Behind the rear skirt of a storage cabinet sits the lift motor, which a fitter reaches through an opening of 370 x 600 mm in a flat 1.5 mm steel panel. A cover has to close that opening. The panel already has M6 threads, counted from the opening's middle: 200 mm to the left and right, at mid-height and 300 mm above and below. As the cover is part of the machine's guard, it may come off only with a tool, and it must leave no gap that a finger could enter. It carries no load but a knock or somebody leaning on it, indoors. Forty are made a year.

A flat plate on the outside of the panel is enough: it needs no frame, no hinge and no fit in the opening. It is laser cut from 1.5 mm DC01, like the panel around it, and powder coated.

At 430 x 660 it overlaps the opening by 30 mm on every side. The screws on the long sides then lie in the middle of the overlap, 15 mm from the edge. Six holes of 7.2 mm give M6 screws 0.6 mm of play each way, which takes up the position errors of the threads.

The top and bottom edges have screws only at their ends, 400 mm apart. They rest flat on the panel there, so a push from outside closes them. Corners are rounded to 10 mm, since a fitter handles the loose plate. It weighs about 3.3 kg and comes off with one hex key.

The model, in FreeCAD:

```python
"""Hatch cover."""

import FreeCAD as App
import Part
from FreeCAD import Vector

SKIRT_T = 1.5
HATCH = (370, 600)
HATCH_LAP = 30
SIDES = (-1, 1)


def both(values):
    return [s * v for v in values for s in SIDES]


HATCH_SCREWS = [(x, z) for x in both([(HATCH[0] + HATCH_LAP) / 2]) for z in (0, *both([HATCH[1] / 2]))]

width = HATCH[0] + 2 * HATCH_LAP
height = HATCH[1] + 2 * HATCH_LAP

cover = Part.makeBox(width, height, SKIRT_T, Vector(-width / 2, -height / 2, 0))
corners = [e for e in cover.Edges if e.BoundBox.ZLength > SKIRT_T / 2]
cover = cover.makeFillet(10, corners)

holes = [Part.makeCylinder(3.6, SKIRT_T + 2, Vector(x, z, -1)) for x, z in HATCH_SCREWS]
cover = cover.cut(holes)

result = cover
Part.show(result)
```
